A child winds a clockwork toy by this knob, with finger and thumb.

- It drives a knurled steel shaft, 1.4 mm across, that leaves the toy's right flank. Measured outward from the toy's mid-plane, the flank is at 11 mm and the shaft ends at 24.7 mm.
- Leave at least 6 mm of free shaft for fingertips.
- Nothing may stand out past 30 mm.
- Winding takes up to 9.5 N mm, with no more than 3 N at each fingertip.
- It must stay on under a straight pull of 70 N.
- It is used indoors, by hand, and has its own bright colour without paint.
- Quantity: 100,000 a year.

At 5.4 mm across, the fingers need 9.5/5.4 = 1.8 N, well inside the limit. I mould it in red acetal, which is tough enough to stay pressed on a knurl.

The bore is 1.34 mm, so it grips the shaft by 0.06 mm besides the knurl's crests, over 6 mm. A 70 N pull spreads over π × 1.4 × 6 = 26 mm², or 2.7 MPa. A lead-in at the mouth starts the press.

The knob begins 18.7 mm out, which leaves over 7 mm of free shaft. First comes a plain collar 4.1 mm across and 1.9 long, with about 1.4 mm of wall round the bore. Then come 5.4 mm of grip with 28 shallow ribs, drafted 1° toward the outer end so that they draw. A raised, rounded three-sided end closes it at 27.3 mm.

The part in FreeCAD (millimetres):

```python
"""Knob. The shaft runs along z: z = 0 is the toy's mid-plane, and outward is -z."""

import FreeCAD as App
import Part
from FreeCAD import Vector
from math import cos, radians, sin, tan

DRAFT = 1
LEAD_IN = 0.2
KNOB_GRIP = 0.06
SHAFT_D = 1.4
KNOB_X, KNOB_D, KNOB_L, KNOB_RIBS, KNOB_RIB_DEPTH = -18.7, 5.4, 5.4, 28, 0.22
KNOB_COLLAR_D, KNOB_COLLAR_L, KNOB_END_L, KNOB_END_R, KNOB_BORE_L = 4.1, 1.9, 1.3, 1.3, 6


def polar(r, angle, about=(0, 0)):
    return about[0] + r * cos(radians(angle)), about[1] + r * sin(radians(angle))


SHAFT_START = KNOB_X - KNOB_BORE_L


def post(x, y, start, end, d, draft=DRAFT):
    """An upright boss or hole that is d across at start and widens by its draft toward end."""
    length = abs(end - start)
    return Part.makeCone(d / 2, d / 2 + length * tan(radians(draft)), length, Vector(x, y, start), Vector(0, 0, end - start))


def rod(x, y, start, end, d):
    return Part.makeCylinder(d / 2, abs(end - start), Vector(x, y, start), Vector(0, 0, end - start))


def bore(start, mouth_at, d, spot=(0, 0), lead=LEAD_IN):
    """A hole with a lead-in at its mouth."""
    funnel = Part.makeCone(d / 2 + lead, d / 2, lead, Vector(*spot, mouth_at), Vector(0, 0, start - mouth_at))
    return rod(*spot, start, mouth_at, d).fuse(funnel)


shoulder, end, r = KNOB_X - KNOB_COLLAR_L, KNOB_X - KNOB_COLLAR_L - KNOB_L, KNOB_D / 2

# Ribbed grip
profiles = []
for z, crest in ((shoulder, r), (end, r - KNOB_L * tan(radians(DRAFT)))):
    edges = []
    for k in range(KNOB_RIBS):
        points = [Vector(*polar(crest - KNOB_RIB_DEPTH * abs(side), (k + side / 2) * 360 / KNOB_RIBS), z) for side in (-1, 0, 1)]
        edges.append(Part.Arc(*points).toShape())
    profiles.append(Part.Wire(edges))
part = Part.makeLoft(profiles, True, True)

# Bevels at both ends of the grip
envelope = Part.makeCone(r - 0.55, r + 0.1, 0.65, Vector(0, 0, end)).multiFuse([
    rod(0, 0, end + 0.65, shoulder - 0.5, 2 * (r + 0.1)),
    Part.makeCone(r + 0.1, r - 0.4, 0.5, Vector(0, 0, shoulder - 0.5)),
]).removeSplitter()
part = part.common(envelope)

part = part.fuse(post(0, 0, KNOB_X, shoulder, KNOB_COLLAR_D)).removeSplitter()

# Tapered three-sided end with rounded corners
corner_r = KNOB_END_R - 0.3
corner_at = 2 * KNOB_END_R + 0.5 - 2 * corner_r
profiles = []
for z, radius in ((end, corner_r), (end - KNOB_END_L, corner_r - KNOB_END_L * tan(radians(12)))):
    edges = []
    for angle in (170, 290, 410):
        corner = polar(corner_at, angle)
        next_corner = polar(corner_at, angle + 120)
        a, b, c = (Vector(*polar(radius, angle + turn, corner), z) for turn in (-60, 0, 60))
        edges.append(Part.Arc(a, b, c).toShape())
        edges.append(Part.LineSegment(c, Vector(*polar(radius, angle + 60, next_corner), z)).toShape())
    profiles.append(Part.Wire(edges))
part = part.fuse(Part.makeLoft(profiles, True, True)).removeSplitter()
part = part.makeFillet(0.25, [e for e in part.Edges if e.CenterOfMass.z < end - KNOB_END_L + 0.01])

part = part.cut(bore(SHAFT_START, KNOB_X, SHAFT_D - KNOB_GRIP))

result = part
Part.show(result)
```
